Six pneumatic valves on a common block have to hang upright on the front of a station's frame, where pupils can reach their tubes.

The frame offers two upright posts of 20 mm slotted profile, 212 mm apart between axes, with M5 nuts in their slots. Take x from the left post's axis and z from mid-height of the valve block.

The block's base is 133 x 58 mm and centred at x 113. Two M4 screws go through it at (51, 18.5) and (175, -18.5). With valves and coils it weighs 1.1 kg. Pupils push tubes into the fittings with up to 50 N. The panel must not turn on the posts or feel springy. One per bench, 150 a year.

Threads for the block's two M4 screws are what this panel is mainly for. 6.35 mm plate has nine turns, of which the screws use almost six, so no nuts are needed behind, where the frame would hide them.

The panel is 232 mm wide and reaches the outer faces of both posts. At 76 mm high it stands 9 mm above and below the block's base. Two 5.5 mm holes on each post, 52 mm apart, keep it from turning. They lie well outside the block, so the panel can come off with the valves still on it.

A 50 N push in the middle gives 50 x 212 / 4 = 2,650 N mm. The section has 76 x 6.35² / 6 = 511 mm³, so the stress is about 5 MPa. What a pupil feels is the sag: with 76 x 6.35³ / 12 = 1,622 mm⁴ and 69,000 MPa it is 50 x 212³ / (48 x 69,000 x 1,622) = 0.09 mm, so the panel feels solid.

It is 6061-T6, cut by laser, drilled and tapped in a jig, then tumbled and anodised. Corners have a 2 mm radius.

The part in CadQuery (millimetres):

```python
"""Assembly valve panel, drawn lying flat: x = 0 is 75 mm to the right of the left post's axis, y is the brief's z, and z = 0 is the face that lies on the posts."""

import cadquery as cq


def grid(xs, ys):
    return [(x, y) for x in xs for y in ys]


def both(size, middle=0):
    return (middle - size, middle + size)


PLATE = 6.35
CLEAR = {3: 3.4, 4: 4.5, 5: 5.5, 6: 6.6, 8: 9, 10: 11}
POST = 20
SLOT_PITCH = 37
VALVE_PITCH = 19
MANIFOLD_HOLE = SLOT_PITCH / 2
TOWER_X = (-75, 137)
ASSEMBLY_VALVES = (38, 118)
ASSEMBLY_PANEL = 76


def valve_screws(valves, at):
    """The two holes of a manifold that lies along x."""
    half = VALVE_PITCH * (valves + 1) / 2 - 4.5
    return [(at[0] - half, at[1] + MANIFOLD_HOLE), (at[0] + half, at[1] - MANIFOLD_HOLE)]


def valve_panel(posts, height, valves, x):
    return (
        cq.Workplane("XY")
        .center(sum(posts) / 2, 0)
        .rect(posts[1] - posts[0] + POST, height)
        .extrude(PLATE)
        .edges("|Z")
        .fillet(2)
        .faces(">Z")
        .workplane(origin=(0, 0, 0))
        .pushPoints(grid(posts, both(height / 2 - 12)))
        .hole(CLEAR[5])
        .faces(">Z")
        .workplane(origin=(0, 0, 0))
        .pushPoints(valve_screws(valves, (x, 0)))
        .hole(4)
    )


result = valve_panel(TOWER_X, ASSEMBLY_PANEL, 6, ASSEMBLY_VALVES[0])
```
